This part holds down a steel ballast plate in a pool robot's dirt tray and covers it, so that leaves and grit don't lodge round it. Measure from the axis of a boss on the tray's floor, 11 mm high and cored for a 3.5 mm screw. The plate is 5 mm thick and reaches 22 mm inboard, 40 mm outboard and 52 mm to front and rear, with 6 mm corners. Inboard a wall stands 28 mm away, outboard two ribs stand 42.9 mm away, and front and rear are free to 75 mm. The plate weighs 2.5 N and mustn't rattle. Everything floods when the robot is dropped in: air that stays under the cover works against the ballast, and the water has to drain again afterwards. We make 100,000 a year.

The boss is 11 mm high and the plate only 5, so a closed cover would trap a 6 mm layer of air over 63 x 105 mm. That is 40 cm³, or 0.4 N of lift, nearly a fifth of what the plate pulls under water. Three 6 mm holes in the roof let it out.

There are three because two ribs divide the space. They also hold the plate down. Ribs that ended 0.1 mm above it would keep it in its place but leave it loose enough to rattle. So these are 0.4 mm longer: they meet the plate 0.3 mm before the roof meets the boss, and the screw presses them onto it: the 2 mm roof gives that much under some 30 N, and the walls then stand 0.3 mm off the floor. Water enters and drains by two notches, 8 mm wide and 1.5 mm high, at the foot of the end walls. To and from the room between the ribs it passes through the half millimetre beside the plate's edges, and under the raised walls. One screw into the boss holds everything. I mould the cover in ABS with 2 mm walls; it ends 0.3 mm short of the outboard ribs. Its sides lean in by one degree, and the 8 mm corners rinse clean.

The model, in build123d:

```python
"""Ballast cover, drawn where it lies in the robot: the boss's axis is at X = 92, Y = 0, the tray's floor at Z = 14.5, and +X points outboard."""

import math
from build123d import *

WALL, THIN, DRAFT = 2.5, 2.0, 1.0  # shells, small mouldings, degrees
FLOOR_Z = 12
BALLAST_X, BALLAST_Y, BALLAST_T, BALLAST_SCREW, COVER_Z = (70, 132), 52, 5, 92, 25.5
COVER_VENT_D, COVER_VENT_X, COVER_VENT_PITCH, COVER_NOTCH = 6, 118, 41, (8, 1.5)  # air leaves by the holes, water enters by the notches
BOTH = (1, -1)
CUT = Mode.SUBTRACT


def lean(height, angle=DRAFT):
    return height * math.tan(math.radians(angle))


def rod(d, start, end):
    way = Vector(end) - Vector(start)
    return Solid.make_cylinder(d / 2, way.length, Plane(start, z_dir=way))


def oblong(x, y, z, r=0.0):
    """A level rectangle from x[0] to x[1] and y[0] to y[1], with round corners."""
    wire = Wire.make_polygon([(x[0], y[0], z), (x[1], y[0], z), (x[1], y[1], z), (x[0], y[1], z)])
    return Face(wire).fillet_2d(r, wire.vertices()).outer_wire() if r else wire


def pad(x, y, z0, z1, r=0.0, draft=DRAFT):
    """A block with its full size at z0 that narrows toward z1."""
    t = lean(abs(z1 - z0), draft)
    return Solid.make_loft([oblong(x, y, z0, r), oblong((x[0] + t, x[1] - t), (y[0] + t, y[1] - t), z1, r and r - t)], ruled=True)


def pm(half, middle=0.0):
    return middle - half, middle + half


def cover_notches():
    (width, height), floor = COVER_NOTCH, FLOOR_Z + WALL
    return pad(pm(width / 2, COVER_VENT_X), pm(2 * BALLAST_Y), floor, floor + height, draft=5)


floor, (x0, x1) = FLOOR_Z + WALL, BALLAST_X
with BuildPart() as p:
    add(pad((x0 - 2.6, x1 + 2.6), pm(BALLAST_Y + 2.6), floor, COVER_Z + THIN, r=8))
    add(pad((x0 - 0.6, x1 + 0.6), pm(BALLAST_Y + 0.6), floor, COVER_Z, r=6), mode=CUT)
    add([pad((x0 - 1, x1 + 1), pm(0.7, j * 28), COVER_Z + 0.5, floor + BALLAST_T - 0.3) for j in BOTH])  # ribs meet the plate 0.3 mm early, so the screw presses them onto it
    add(rod(3.9, (BALLAST_SCREW, 0, COVER_Z), (BALLAST_SCREW, 0, COVER_Z + THIN)), mode=CUT)
    with BuildSketch(Plane.XY.offset(COVER_Z)):  # one vent for each room between the ribs
        with Locations((COVER_VENT_X, 0)):
            with GridLocations(0, COVER_VENT_PITCH, 1, 3):
                Circle(COVER_VENT_D / 2)
    extrude(amount=THIN, mode=CUT)
    add(cover_notches(), mode=CUT)

result = p.part
```
